When a beginner's toy drone drifts into a wall, this bumper should touch before the blades do. There is one outside each of its four rotors, fitted by the customer: 200,000 a year.

- Datum: rotor axis, x outward along the arm, z 0 at the arm's seam.
- The rotor is 150 mm across. Its blades sweep between z 24 and 32.5.
- The rotor's housing is 29.6 mm across. It has a slot facing outward, 12.2 mm wide, from z 3.1 to 5.5 and open inward to x 8.2. One screw passes through it from below at x 11.9 and needs a 2 mm hole.
- Walls are met squarely or at 45° to the arm. In both cases the bumper must be outermost.
- The housing's joint to the arm breaks at about 5 N upward, applied 85 mm from the rotor axis. The bumper must fold before that.
- It should weigh only a few grams and block little of the rotor's air.

Two demands pull apart: keep walls off the blades, yet fold below 5 N. I take a slender frame in PP, which folds and springs back where a brittle plastic would snap.

Two ribs, 1.8 mm wide, run out under the rotor and turn up past the blade tips, with about 6 mm between. They carry a curved rail at radius 84.9 and z 34.2. It spans 18.2° to each side, so that at 45° to the arm its ends still stand 2.2 mm beyond the blades.

The ribs deepen from 2.6 to 3.6 mm toward the root, where the bending is greatest. A thin zigzag and a crossbar, 1.4 mm thick, tie them together and let the air through. I estimate that the guard folds at 4 N upward. About 1 N inward already brings its ribs to the blades, so it guards against touches, not crashes.

The tongue is 12 x 2.4 mm and fills the slot, so one screw is enough. Web and ribs follow one curved surface, which serves as the mould's parting.

The part in CadQuery (millimetres):

```python
"""Guard."""

from math import asin, cos, degrees, radians, sin
import cadquery as cq

CLEAR = 2.0
POD_R = 14.8
POD_TOP = 5.5
CAP_SCREW_R = 11.9
SPINE = [(15, 4.8, 7.1), (25, 5.4, 7.4), (36, 6.4, 7.8), (46, 7.2, 8.2), (56, 8.1, 8.7), (65, 9.5, 9.3), (72, 12.2, 9.8), (78, 17.8, 10.2), (81.4, 25, 10.5), (83.3, 34, 10.8)]
RIB_W, RIB_H, RIB_ROOT_H, WEB_T, ROOT_R = 1.8, 2.6, (3.6, 3.6, 3.3, 2.9), 1.4, 24.5
GUARD_TONGUE_W, GUARD_TONGUE_T, GUARD_TONGUE_END = 12, 2.4, 9.4
STRUTS = [(27.6, 29.2, 32.2, 36.6), (41.8, 43.8, 33.6, 38), (42.6, 44.6, 47.4, 51.4), (56.2, 58.4, 48.8, 53.4)]  # from, to at one rib, then at the other
CROSSBAR = (70.9, 73.4)
RAIL_R, RAIL_Z, RAIL_ARC, RAIL_W, RAIL_END_W, RAIL_T = 84.9, 34.2, 18.2, 4.6, 2.8, 2.5


def polar(r, angle):
    return r * cos(radians(angle)), r * sin(radians(angle))


GUARD_SCREW = [(CAP_SCREW_R, 0)]
GUARD_LOW = POD_TOP - GUARD_TONGUE_T


def bore(points, d, start, end):
    """Short holes without draft."""
    return cq.Workplane("XY", origin=(0, 0, start)).pushPoints(points).circle(d / 2).extrude(end - start)


def spine(shift=0):
    """Points along the guard's spine, moved square to it by shift, with their normals."""
    points = [cq.Vector(r, z) for r, z, _ in SPINE]
    knots = [0.0]
    for a, b in zip(points, points[1:]):
        knots.append(knots[-1] + (b - a).Length)
    line = cq.Edge.makeSpline(points, [cq.Vector(1, 0), cq.Vector(0.2, 1)], parameters=knots)
    tangents = [line.tangentAt(knot, mode="parameter") for knot in knots]
    normals = [cq.Vector(-tangent.y, tangent.x) for tangent in tangents]
    return [(point + normal * shift, normal) for point, normal in zip(points, normals)]


def make_rib():
    section = [(1, -0.25), (1, 0.25), (0.55, 1), (-0.55, 1), (-1, 0.25), (-1, -0.25), (-0.55, -1), (0.55, -1)]
    wires = []
    for (point, normal), (_, _, half), depth in zip(spine(), SPINE, RIB_ROOT_H + (RIB_H,) * len(SPINE)):
        plane = cq.Plane((point.x, 0, point.y), (0, 1, 0), (normal.y, 0, -normal.x))
        wire = cq.Workplane(plane).polyline([(a * RIB_W / 2, b * depth / 2) for a, b in section]).close().val()
        wires.append(wire.rotate(cq.Vector(0, 0, 0), cq.Vector(0, 0, 1), degrees(asin(half / point.x))))
    return cq.Workplane(obj=cq.Solid.makeLoft(wires))


def make_rail():
    outer, inner = (
        cq.Edge.makeThreePointArc(
            cq.Vector(*polar(RAIL_R + side * RAIL_END_W / 2, -RAIL_ARC)),
            cq.Vector(RAIL_R + side * RAIL_W / 2, 0),
            cq.Vector(*polar(RAIL_R + side * RAIL_END_W / 2, RAIL_ARC)),
        )
        for side in (1, -1)
    )
    end = cq.Edge.makeTangentArc(outer.endPoint(), outer.tangentAt(1), inner.endPoint())
    start = cq.Edge.makeTangentArc(outer.startPoint(), outer.tangentAt(0) * -1, inner.startPoint())
    return (
        cq.Workplane("XY")
        .add(cq.Wire.assembleEdges([outer, end, inner, start]))
        .toPending()
        .extrude(RAIL_T)
        .faces("|Z")
        .edges()
        .fillet(0.9)
        .translate((0, 0, RAIL_Z - RAIL_T / 2))
    )


def make_guard():
    # Root plate, zigzag and crossbar lie in the surface that the spine sweeps round the rotor.
    top, bottom = ([point for point, _ in spine(side * WEB_T / 2)[first:8]] for side, first in ((1, 0), (-1, 1)))
    lead = [(GUARD_TONGUE_END + 0.9, POD_TOP), (GUARD_TONGUE_END - 0.1, POD_TOP - 0.3), (GUARD_TONGUE_END - 0.1, GUARD_LOW + 0.5), (GUARD_TONGUE_END + 0.9, GUARD_LOW)]
    web = (
        cq.Workplane("XZ")
        .polyline([top[0], *lead, (POD_R + 1, GUARD_LOW), bottom[0]])
        .spline(bottom)
        .polyline([bottom[-1], top[-1]])
        .spline(top)
        .wire()
        .revolve(360, (0, 0), (0, 1))
    )

    half = lambda u: SPINE[0][2] + (SPINE[4][2] - SPINE[0][2]) * (u - SPINE[0][0]) / (SPINE[4][0] - SPINE[0][0])
    crossbar = cq.Workplane("XY").circle(CROSSBAR[1]).circle(CROSSBAR[0]).extrude(RAIL_Z)
    root = cq.Workplane("XY").circle(ROOT_R).circle(POD_R + 0.1).extrude(RAIL_Z)
    between = (
        cq.Workplane("XY")
        .polyline([(0, -half(0)), (60, -half(60)), (80, -10.2), (80, 10.2), (60, half(60)), (0, half(0))])
        .close()
        .extrude(RAIL_Z)
    )
    outline = crossbar.union(root).intersect(between)
    for a, b, c, d in STRUTS:
        strut = cq.Workplane("XY").polyline([(a, -half(a)), (b, -half(b)), (d, half(d)), (c, half(c))]).close().extrude(RAIL_Z)
        outline = outline.union(strut)
    tongue = (
        cq.Workplane("XY")
        .box(9, GUARD_TONGUE_W, RAIL_Z, centered=(False, True, False))
        .edges("|Z")
        .fillet(1.5)
        .translate((GUARD_TONGUE_END, 0, 0))
    )
    outline = outline.union(tongue)

    ribs = make_rib().mirror("XZ", union=True).cut(bore([(0, 0)], 2 * POD_R + 0.8, 0, RAIL_Z))
    return web.intersect(outline).union(ribs).union(make_rail()).cut(bore(GUARD_SCREW, CLEAR, 0, RAIL_Z))


result = make_guard()
```
